A shot blasting head divides at a flanged joint in its shot duct, and this flange is needed on both halves: 120 a year for 60 heads. The datum is the middle of the duct's lower outer edge in the joint; "up" runs along the joint, which rises toward the wall at 42°. The passage is 304 mm wide and reaches from 8 to 104 mm up. Foam 3 mm thick seals the joint, squeezed to 2 mm. The two halves must meet in the same place each time. Everything below hangs from the joint: allow 3.5 kN, acting 180 mm outboard of the datum. Tools reach the joint's upper edge only through windows 115 to 156 mm either side of the middle.

The joint must carry a hanging load that tries to open its lower edge. I use 10 mm S355, laser cut and welded to the duct, with four 11 mm holes for M10 screws. The upper pair sits 131 mm up and 142 mm either side, in line with the windows; the lower pair is 20 mm below the datum.

The load acts 180 + 131 × cos 42° = 277 mm outboard of the upper pair. The lower pair, 151 mm away, carries 3.5 × 277 / 151 = 6.4 kN, or 3.2 kN a screw. At 20 mm from the duct wall this bends a strip 40 mm wide to about 96 MPa.

One pattern serves both halves, turned face to face. Of its two dowel holes, 100 mm either side, one is 7.98 mm and grips its own dowel; the other is 8.2 mm and receives the other flange's. The laser cuts both at 7 mm only, since its holes stray by about 0.1 mm and the grip is 0.02 mm; after welding, both are drilled out and the gripping one is reamed to size.

The model, in FreeCAD:

```python
"""Duct flange."""

import FreeCAD as App
import Part
from FreeCAD import Vector

SIDES = (1, -1)
PLATE = 10
WEAR = 8
CLEAR = {4: 4.5, 5: 5.5, 6: 6.6, 8: 9, 10: 11, 12: 13.5, 20: 21}  # clearance holes, ISO 273


def mirrored(half):
    """An outline that is symmetric about x = 0, from its right half."""
    return [*half, *[(-x, y) for x, y in reversed(half)]]


FLANGE_HALF = 172
FLANGE_BOLTS = [(142, 131), (-142, 131), (60, -20), (-60, -20)]
FLANGE_DOWELS = [(100 * i, 131) for i in SIDES]  # each flange has one dowel pressed in, and a hole for the other's
THROAT, REBOUND_HALF = 112, 152
DOWEL_GRIP, DOWEL_PLAY = 0.02, 0.2


def rounded(solid, radius):
    """A plate with its upright edges rounded."""
    return solid.makeFillet(radius, [e for e in solid.Edges if e.BoundBox.ZLength > thickness / 2])


def holes(places, diameter):
    """Round holes, as a list of cylinders to cut."""
    return [Part.makeCylinder(diameter / 2, thickness, Vector(x, y, 0)) for x, y in places]


def span(x, y, radius):
    """A rounded block between two values of x and two of y."""
    return rounded(Part.makeBox(x[1] - x[0], y[1] - y[0], thickness, Vector(x[0], y[0], 0)), radius)


thickness = PLATE
hole = CLEAR[10]
dowel_holes = (8 - DOWEL_GRIP, 8 + DOWEL_PLAY)

outline = [Vector(x, y, 0) for x, y in mirrored([(85, -35), (FLANGE_HALF, -12), (FLANGE_HALF, 147)])]
plate = Part.Face(Part.makePolygon(outline + outline[:1])).extrude(Vector(0, 0, thickness))
part = rounded(plate, 8)

cuts = [span((-REBOUND_HALF, REBOUND_HALF), (WEAR, THROAT - WEAR), 5)]
cuts += holes(FLANGE_BOLTS, hole)
for place, diameter in zip(FLANGE_DOWELS, dowel_holes):
    cuts += holes([place], diameter)

result = part.cut(cuts)
Part.show(result)
```
